This hub joins a flexible disc coupling to the plain 6 mm end of a ball screw. It passes 2.23 N m at peak, both ways, without slip or play, and turns at up to 6000 rpm. It has to come off and go on again without marking the screw.

Its neighbour is a pack of steel discs, 33.8 mm across and 0.6 thick, with four holes at 13 mm radius. Two opposite holes are fixed to the hub by M2.5 x 5 screws over 1 mm collars. The other two belong to the next piece: their collars, 5.8 mm across, and screw heads stand 2.4 mm out of the pack toward the hub, and must stay free and within reach of a key.

The motor shaft's tip ends 2.8 mm behind the pack's hub side. A wall runs 20.5 mm from the axis. Expect 20,000 a year.

Friction alone must hold, so the hub clamps. At a friction of 0.12, 2.23 N m on a 6 mm bore needs 3.1 kN on each side. An M3 screw across a 1 mm slit, 12 mm from the axis, pulls the jaw in with good leverage. Round so small a bore the hub would be too stiff to close, so a 3.3 mm relief hole and a second slit leave a web of about 4.3 mm as a hinge. I expect about 4 N m of grip, to be tested, with the bore at 6 H7.

It is turned from 7075-T6 bar, strong and light, then milled, drilled, slit and anodised. At 34 mm across, it clears the wall by 3.5 mm.

Two pads, 1.2 mm high, carry the discs, so the rest of the pack can flex. Two 6.5 mm holes right through take the other screws' heads and let the key in. A blind hole on the disc side balances the clamp screw and its cut-outs.

The part in CadQuery (millimetres):

```python
"""Output hub: the outer face lies on z = 0, the disc pack on the pads at z = 11.2; the clamp slit runs along +X."""

import math
import cadquery as cq

PITCH = {2: 0.4, 2.5: 0.45, 3: 0.5, 4: 0.7, 5: 0.8}
TIE_HOLE = 3.4
COUPLING_D = 34
HUB_L = 10
OUTPUT_BORE = 6
PAD_H, PAD_ARC, PAD_INNER_R, PAD_OUTER_R = 1.2, 40, 9.5, 16.7
PACK_R, PACK_THREAD = 13, 4.1
HEAD_HOLE = 6.5
SLIT_W = 1
PAD_ANGLE, RELIEF_ANGLE, RELIEF_D = 24, -122, 3.3  # from the slit
OUTPUT_RELIEF_R = 9
TRIM_R, TRIM_ANGLE, TRIM_D, TRIM_DEPTH = 12, 78, 5.5, 8.1  # a blind hole behind the discs balances the hub with its clamp screw to 0.3 g mm
CLAMP_X, CLAMP_Z, CLAMP_SEAT, CLAMP_HEAD_HOLE = 12, 4.4, 4, 6
BREAK = 0.3


def polar(radius, angle):
    return radius * math.cos(math.radians(angle)), radius * math.sin(math.radians(angle))


PACK_AT = [polar(PACK_R, PAD_ANGLE + 90 * k) for k in range(4)]


def drill_depth(d, thread):
    return thread + 1.6 * PITCH[d]


def pad(middle):
    """A raised pad that a disc pack is screwed to."""
    start, end = middle - PAD_ARC / 2, middle + PAD_ARC / 2
    return (
        cq.Workplane("XY", origin=(0, 0, HUB_L))
        .moveTo(*polar(PAD_INNER_R, start))
        .lineTo(*polar(PAD_OUTER_R, start))
        .threePointArc(polar(PAD_OUTER_R, middle), polar(PAD_OUTER_R, end))
        .lineTo(*polar(PAD_INNER_R, end))
        .threePointArc(polar(PAD_INNER_R, middle), polar(PAD_INNER_R, start))
        .close()
        .extrude(PAD_H)
    )


rim = COUPLING_D / 2

hub = (
    cq.Workplane("XY")
    .circle(rim)
    .circle(OUTPUT_BORE / 2)
    .extrude(HUB_L)
    .faces("|Z")
    .edges()
    .chamfer(BREAK)
    .union(pad(PAD_ANGLE))
    .union(pad(PAD_ANGLE + 180))
)

# M2.5 threads in the pads, each with its core hole below
hub = (
    hub.copyWorkplane(cq.Workplane("XY", origin=(0, 0, HUB_L + PAD_H)))
    .pushPoints(PACK_AT[::2])
    .cboreHole(2.5 - PITCH[2.5], 2.5, PACK_THREAD, drill_depth(2.5, PACK_THREAD))
)

# screw head, relief and trim holes
hub = (
    hub.copyWorkplane(cq.Workplane("XY", origin=(0, 0, HUB_L)))
    .pushPoints(PACK_AT[1::2])
    .hole(HEAD_HOLE)
    .pushPoints([polar(OUTPUT_RELIEF_R, RELIEF_ANGLE)])
    .hole(RELIEF_D)
    .pushPoints([polar(TRIM_R, TRIM_ANGLE)])
    .hole(TRIM_D, TRIM_DEPTH)
)

# clamp slit and relief slit
slit = cq.Workplane("XY").box(rim + 1, SLIT_W, HUB_L, centered=(False, True, False))
hub = hub.cut(slit).cut(
    slit.translate((OUTPUT_RELIEF_R, 0, 0)).rotate((0, 0, 0), (0, 0, 1), RELIEF_ANGLE)
)

# clamp screw
across = cq.Workplane("XZ", origin=(CLAMP_X, 0, CLAMP_Z))
hub = (
    hub.cut(across.circle(3 / 2).extrude(-rim))  # M3
    .cut(across.circle(TIE_HOLE / 2).extrude(CLAMP_SEAT))
    .cut(across.workplane(offset=CLAMP_SEAT).circle(CLAMP_HEAD_HOLE / 2).extrude(rim))
)

result = hub
```
